- Holds the ball valve and probe seal of a test point, and forms the nose that hoses fit over.
- Datum: the body's top face, 13.4 mm across; up is positive.
- Body: M10x1 down to −13.5; 8.3 mm seal bore from −16.1 to its floor at −19.
- Hose: nose 10 mm, end at +5; nut clears 13.8 mm; probe 2.9 mm.
- Ball: 4 mm, top at −2 when shut, pushed up by a 4.4 mm spring.
- Lower seal: O-ring 6.5 x 1, back-up ring 6.7 x 8.3 x 1.
- Probe seal: O-ring 2.8 x 1.9, back-up ring 3 x 6 x 1.
- Over the probe seal: a steel ring, 7.15 x 2 mm with a 0.675 mm top chamfer, to be held 0.1 mm below the nose's end against 1.37 kN.
- 630 bar, lifting the part with 3.4 kN. 50,000 a year.

The spigot is the most highly stressed wetted wall: 6.7 mm outside, 5 mm inside, 221 MPa of hoop stress at 630 bar. I choose 42CrMo4 at about 30 HRC, turned from bar and zinc plated. The 60° seat is then ground to bare steel, so the ball meets no plating.

A 13 mm flange, 1 mm thick, stops on the body and passes through the hose nut. It leaves the spigot 0.2 mm off the bore's floor, so tightening cannot crush the lower seal. The spigot starts at 6.2 mm and widens at 20° to lead the O-ring on.

Above the 3 mm throat, a 6 mm pocket squeezes the probe O-ring by 18% on a 2.9 mm probe. The steel ring drops into a 7.2 mm bore, whose edge is staked inward to 6.2 mm over the chamfer. The lip is 0.5 mm high at its root and shears at 121 MPa.

CAD program (FreeCAD, mm):

```python
"""Seat insert. Up is +Z; the datum, the body's top face, lies at Z = 36.5 (BODY_TOP)."""

import FreeCAD as App
import Part
from FreeCAD import Vector
from math import radians, sin, tan

BODY_TOP = 36.5
CHAMBER_D = 5
INSERT_D = 10
GLAND_D, GLAND_Z, GLAND_H = 8.3, 17.5, 2.6  # room of the insert's seal, narrower than the thread's core
SEAL_LEAD = 20  # degrees to the axis, on the cones that lead into an O-ring or its bore
SPIGOT_D, SPIGOT_END_D, SPIGOT_Z, SPIGOT_MOUTH_D = 6.7, 6.2, GLAND_Z + 0.2, 5.6
PILOT_D, INSERT_THREAD_Z = GLAND_D - 0.15, 25
RELIEF_D, RELIEF_W = 8.6, 2
FLANGE_D, FLANGE_H, FLANGE_R = 13, 1, 0.4  # bears on the body's top face, and passes inside the hose nut's thread
NOSE_D, NOSE_H, THROAT_D, BALL_DEPTH = 10, 5, 3, 7
NOSE_TOP, NOSE_CHAMFER, SEAT_ANGLE = BODY_TOP + NOSE_H, 0.4, 60
POCKET_D, POCKET_H, POCKET_MOUTH_D = 6, 3.3, 6.7  # for a P3 O-ring of JIS B 2401 and one back-up ring
RING_BORE = 7.2
RING_H = 2
RING_SUNK = 0.1
SINK_D, SINK_H, LIP_D = 8, 0.3, 6.2  # a ring punch sinks the bore's edge, and the metal flows in over the ring's chamfer
RING_Z = NOSE_TOP - RING_SUNK - RING_H
POCKET_Z = RING_Z - POCKET_H
BALL_D = 4
BALL_Z = NOSE_TOP - BALL_DEPTH - BALL_D / 2
SEAT_Z = BALL_Z + BALL_D / 2 / sin(radians(SEAT_ANGLE / 2)) - THROAT_D / 2 / tan(radians(SEAT_ANGLE / 2))


def rise(d1, d2, angle):
    """Height of a cone between two diameters, at an angle to the end face."""
    return abs(d1 - d2) / 2 * tan(radians(angle))


def lead(d1, d2):
    """Length of a seal's lead-in cone between two diameters."""
    return rise(d1, d2, 90 - SEAL_LEAD)


INSERT_STEM = [
    (SPIGOT_END_D, SPIGOT_Z), (SPIGOT_D, SPIGOT_Z + lead(SPIGOT_D, SPIGOT_END_D)), (SPIGOT_D, GLAND_Z + GLAND_H), (PILOT_D, GLAND_Z + GLAND_H),
    (PILOT_D, INSERT_THREAD_Z), (INSERT_D, INSERT_THREAD_Z + rise(INSERT_D, PILOT_D, 45)), (INSERT_D, BODY_TOP - RELIEF_W),
    (RELIEF_D, BODY_TOP - RELIEF_W), (RELIEF_D, BODY_TOP), (FLANGE_D, BODY_TOP)]
INSERT_NOSE = [
    (FLANGE_D, BODY_TOP + FLANGE_H), (NOSE_D, BODY_TOP + FLANGE_H),
    (NOSE_D, NOSE_TOP - NOSE_CHAMFER), (NOSE_D - 2 * NOSE_CHAMFER, NOSE_TOP)]
INSERT_CHAMBER = [
    (SPIGOT_MOUTH_D, SPIGOT_Z), (CHAMBER_D, SPIGOT_Z + rise(SPIGOT_MOUTH_D, CHAMBER_D, 90 - SEAT_ANGLE / 2)),
    (CHAMBER_D, SEAT_Z - rise(CHAMBER_D, THROAT_D, 90 - SEAT_ANGLE / 2)), (THROAT_D, SEAT_Z), (THROAT_D, POCKET_Z)]
INSERT_POCKET = [
    (POCKET_D, POCKET_Z), (POCKET_D, RING_Z - rise(POCKET_MOUTH_D, POCKET_D, 60)), (POCKET_MOUTH_D, RING_Z), (RING_BORE, RING_Z)]
INSERT_LIP = [
    (RING_BORE, NOSE_TOP - SINK_H - rise(RING_BORE, LIP_D, 45)), (LIP_D, NOSE_TOP - SINK_H), (SINK_D, NOSE_TOP - SINK_H), (SINK_D, NOSE_TOP)]


def half_section(outline):
    """The half section between an outline and the axis."""
    points = [(0, outline[0][1]), *[(d / 2, z) for d, z in outline], (0, outline[-1][1])]
    return Part.Face(Part.makePolygon([Vector(x, 0, z) for x, z in points + points[:1]]))


staked = True

mouth = INSERT_LIP if staked else [(RING_BORE, NOSE_TOP)]
bore = half_section(INSERT_CHAMBER + INSERT_POCKET + mouth).revolve(Vector(0, 0, 0), Vector(0, 0, 1), 360)

# the box holds only the circle where the nose meets the flange
nose_root = App.BoundBox(
    -NOSE_D / 2 - 0.1, -NOSE_D / 2 - 0.1, BODY_TOP + FLANGE_H - 0.1,
    NOSE_D / 2 + 0.1, NOSE_D / 2 + 0.1, BODY_TOP + FLANGE_H + 0.1)

blank = half_section(INSERT_STEM + INSERT_NOSE).revolve(Vector(0, 0, 0), Vector(0, 0, 1), 360)
blank = blank.makeFillet(FLANGE_R, [e for e in blank.Edges if nose_root.isInside(e.BoundBox)])

result = blank.cut(bore)
Part.show(result)
```
